Part of a robot's lift: it joins four rail blocks and carries the plate on which the turret stands. Origin on the turret's axis at floor level, lift down; x right, y toward the rails.
- Rail blocks: faces at y = 90, centres x = ±28, z = 93.5 and 155; each has four M4 threads, 5 mm deep, at 26 × 26 mm.
- Carriage plate: underside z = 131, rear edge y = 81.5; M6 screws at (±28, 56) and (0, 60), 4 mm dowels at (±40, 52). Above it a tube of radius 81.
- Buffer, 20 mm across, under (0, 64), met at z = 68 after 4 mm of overtravel.
- Rope eye: M4 on the left at y = 83, z = 93.5, pulling up 167 N; rope line x = −51.
- Circuit board in front: M3 at x = ±28, z = 81 and 109.
- Encoder head behind: M3 at x = 0, z = 110 and 136.
- A motor stands from x = 49.
- Tilting moment 40 N m.
- 200 yearly.

The plate needs a deep ledge, but above it only 8.5 mm is free in front of the upper rail blocks. That gives an L-shaped section: a block 44 mm deep from z = 72 to 131, and an 8 mm web from there up to 174. It is milled from aluminium 6061-T6, so that the rail face and the ledge come square to each other.

At 94 mm wide it covers the blocks and clears the motor by 2 mm. The flat underside meets the buffer.

Sixteen M4 screws enter from the front in counterbores that leave 3.5 mm under the heads. An 8 mm screw then has 4.5 mm in the block's thread. The tilting moment pulls 40/0.0615 = 650 N on the upper pair of blocks, or 81 N a screw.

The ledge has M6 threads 15 mm deep, and pressed dowels that fix the plate's place. The encoder's upper hole stops 1 mm short of the web's front.

The part in FreeCAD (millimetres):

```python
"""Saddle. Joins the four rail blocks; the carriage stands on its ledge."""

import FreeCAD as App
import Part
from FreeCAD import Vector

TIGHT = 0.02  # interference of a press fit
PITCH = {1.6: 0.35, 2: 0.4, 2.184: 0.454, 2.5: 0.45, 3: 0.5, 4: 0.7, 5: 0.8, 6: 1, 7: 1}  # 2.184 is #2-56 UNC
TAP_DRILL = {1.6: 1.25, 2: 1.6, 2.184: 1.75, 2.5: 2.05, 3: 2.5, 4: 3.3, 5: 4.2, 6: 5, 7: 6}
CLEAR = {1.6: 1.8, 2: 2.4, 2.184: 2.6, 3: 3.4, 4: 4.5, 5: 5.5, 6: 6.6}
COUNTERBORE = {2: 4.3, 3: 6, 4: 7.5, 5: 9.5}
RAIL_X = 28
RAIL_Y = 118
GUIDE_H = 28
GUIDE_HOLES = 26
GUIDE_Z = (93.5, 155)
SADDLE_Y = RAIL_Y - GUIDE_H
SADDLE_W, SADDLE_WEB, SADDLE_FRONT, SADDLE_Z, SADDLE_TOP = 94, 8, 46, 72, 174
CARRIAGE_Z = 131
CARRIAGE_SCREWS, CARRIAGE_DOWELS = [(-28, 56), (0, 60), (28, 56)], [(-40, 52), (40, 52)]
CARRIAGE_BOARD_Z = 101
CARRIAGE_BOARD_HOLES = [(x, y) for x in (-28, 28) for y in (-20, 8)]
BALANCE_AT = (-88, 83)
ANCHOR_Z = 93.5
UP = Vector(0, 0, 1)
LEFT = Vector(-1, 0, 0)
REAR = Vector(0, 1, 0)
FRONT = Vector(0, -1, 0)


def corners(pitch_x, pitch_y, centre=(0, 0)):
    return [(centre[0] + i * pitch_x / 2, centre[1] + j * pitch_y / 2) for i in (-1, 1) for j in (-1, 1)]


def level(points, z):
    return [(x, y, z) for x, y in points]


def facing(points, way=UP):
    """A place at each point, with its z pointing that way."""
    return [App.Placement(Vector(*p), App.Rotation(UP, way)) for p in points]


def drill(shape, cutter, points, way=UP):
    """Sinks the cutter into faces that look that way."""
    return shape.cut([cutter.transformed(place.toMatrix()) for place in facing(points, way)])


def stepped(*steps):
    """A hole from (diameter, depth) steps, the widest first."""
    cylinders, top = [], 0
    for d, depth in steps:
        cylinders.append(Part.makeCylinder(d / 2, depth - top, Vector(0, 0, -depth)))
        top = depth
    return cylinders[0].fuse(cylinders[1:])


def tapped(d, depth):
    return stepped((d, depth), (TAP_DRILL[d], depth + round(2 * PITCH[d], 1)))


def counterbored(d, sink, through):
    return stepped((COUNTERBORE[d], sink), (CLEAR[d], through))


GUIDE_SCREWS = [p for side in (-1, 1) for z in GUIDE_Z for p in corners(GUIDE_HOLES, GUIDE_HOLES, (side * RAIL_X, z))]
LIFT_READER_SCREWS = [(0, 110), (0, 136)]

web = SADDLE_Y - SADDLE_WEB
outline = [
    (SADDLE_FRONT, SADDLE_Z),
    (SADDLE_Y, SADDLE_Z),
    (SADDLE_Y, SADDLE_TOP),
    (web, SADDLE_TOP),
    (web, CARRIAGE_Z),
    (SADDLE_FRONT, CARRIAGE_Z),
]
profile = Part.makePolygon([Vector(-SADDLE_W / 2, y, z) for y, z in outline + outline[:1]])
saddle = Part.Face(profile).extrude(Vector(SADDLE_W, 0, 0))
saddle = drill(saddle, counterbored(4, SADDLE_Y - SADDLE_FRONT - 3.5, SADDLE_Y - SADDLE_FRONT), [(x, SADDLE_FRONT, z) for x, z in GUIDE_SCREWS], FRONT)
saddle = drill(saddle, tapped(6, 15), level(CARRIAGE_SCREWS, CARRIAGE_Z))
saddle = drill(saddle, stepped((4 - TIGHT, 6), (3.8, 8)), level(CARRIAGE_DOWELS, CARRIAGE_Z))
saddle = drill(saddle, tapped(3, 7), [(x, SADDLE_FRONT, CARRIAGE_BOARD_Z + y) for x, y in CARRIAGE_BOARD_HOLES], FRONT)
saddle = drill(saddle, tapped(3, 6), [(x, SADDLE_Y, z) for x, z in LIFT_READER_SCREWS], REAR)
saddle = drill(saddle, tapped(4, 9), [(-SADDLE_W / 2, BALANCE_AT[1], ANCHOR_Z)], LEFT)

result = saddle
Part.show(result)
```
